This contact is the plus terminal of a toy's battery well. Up to 1.1 A flows through it. 120,000 a year.

Datum: the cell's axis, on the face of the well's end wall; plus toward the cell, z up. The cell is an AA, pressed on by 3 to 4 N. Its plus button is 5.1 mm across and stands out 1.2 mm.

The contact slides up from below into a slot in ABS, 11.0 wide and 0.44 deep, which stops it at z = 5. Rails in front of the slot's edges leave 8.8 mm open and stand 1.7 mm off the wall, so the cell's shoulder may rest on them. Nothing else keeps the contact from dropping out.

A lead is soldered on behind the wall. A slot 4 mm wide passes through the wall, up to z = 7.6. Another cell's contact begins at z = 9.7, so there is no way out upward. A door latch moves behind the wall, below z = 2.

If the cell rests on the rails, its button stops 0.5 mm from the wall, and a flat 0.4 mm plate would miss it by 0.1. So a pip, 0.6 mm high and 2.4 across, is pressed out in the middle and reaches 1.0 mm.

The plate is 11.08 mm wide and 10 high. A barb on each edge stands out another 0.2 mm, tapered toward the top. It slides up easily and bites into the ABS when pulled down. Both tips are sharp, with a radius of 0.05 mm at most from the tool. Rounded to 0.25 mm like the plate's other corners, a barb would stand out only 0.16 mm and have no edge to bite with, and the contact might work loose and drop out. Below the barbs the plate is narrower.

The solder tag can't go up, so it bends back over the wall at 7 mm, with a 0.5 mm inside radius, well above the latch. It is 3.2 mm wide and has a 1.5 mm hole for the lead. At 1.1 A its section carries 1.1/(3.2 x 0.4) = 0.9 A/mm², which is little.

Mild steel strip is stamped and bent in one tool. Nickel plating keeps the contact clean and solderable.

CAD program (FreeCAD, mm):

```python
"""Plus plate. The battery's plus terminal; its tag is bent back through the end wall. The origin is the brief's datum, but here y points up and z toward the cell."""

from math import pi

import FreeCAD as App
import Part
from FreeCAD import Vector

PLATE_T, PLATE_H, PLATE_R = 0.4, 10, 0.25
PLUS_W = 11
PLATE_FIT, BARB, PIP_D, PIP_H = 0.08, 0.2, 2.4, 0.6
TAG_W, TAG_END, TAG_HOLE, TAG_Z, TAG_BEND, TAG_R = 3.2, 12, 1.5, 10.4, 6.5, 0.5  # from the middle of the plate
TAG_K = 0.43
TAG_ARC = pi / 2 * (TAG_R + TAG_K * PLATE_T)


def contact_corners(width, tag):
    """The blank of a contact plate for a slot of that width: a barb on each edge, and a solder tag on top."""
    x, y = (width + PLATE_FIT) / 2, PLATE_H / 2
    right = [(x - 0.6, -y), (x - 0.6, -3.5), (x + BARB, -3.5), (x, -2), (x, y), (TAG_W / 2, y), (TAG_W / 2, tag)]
    return right + [(-u, v) for u, v in reversed(right)]


def contact(width, pips, tag):
    """Its pip reaches the cell's plus button past the rails."""
    points = [Vector(x, y, 0) for x, y in contact_corners(width, tag)]
    blank = Part.Face(Part.makePolygon(points + points[:1]))
    plate = blank.extrude(Vector(0, 0, PLATE_T))
    # The barbs' tips stay sharp, to bite into the slot: 0.05 at most
    corners = [
        e for e in plate.Edges
        if e.BoundBox.ZLength > PLATE_T / 2
        and abs(e.CenterOfMass.y - tag) > 0.1
        and abs(e.CenterOfMass.x) < (width + PLATE_FIT + BARB) / 2
    ]
    plate = plate.makeFillet(PLATE_R, corners)
    for x, y in pips:
        plate = plate.fuse(Part.makeCone(PIP_D / 2 + PIP_H, PIP_D / 2, PIP_H, Vector(x, y, PLATE_T)))
        plate = plate.cut(Part.makeCone(PIP_D / 2 + PIP_H, PIP_D / 2, PIP_H, Vector(x, y, 0)))
    return plate.removeSplitter()


flat = TAG_BEND + TAG_ARC - TAG_R
plate = contact(PLUS_W, [(0, 0)], TAG_BEND)

tag_face = max(plate.Faces, key=lambda f: f.CenterOfMass.y)
bend = tag_face.revolve(Vector(0, TAG_BEND, -TAG_R), Vector(-1, 0, 0), 90)

tag_bottom = flat - TAG_END
tag = Part.makeBox(TAG_W, PLATE_T, -TAG_R - tag_bottom, Vector(-TAG_W / 2, TAG_BEND + TAG_R, tag_bottom))
tag = tag.makeFillet(PLATE_R, [
    e for e in tag.Edges
    if e.BoundBox.YLength > PLATE_T / 2 and abs(e.CenterOfMass.z - tag_bottom) < 0.01
])

plate = plate.fuse([bend, tag])
plate = plate.cut(Part.makeCylinder(TAG_HOLE / 2, TAG_END, Vector(0, 0, flat - TAG_Z), Vector(0, 1, 0)))

result = plate.removeSplitter()
Part.show(result)
```
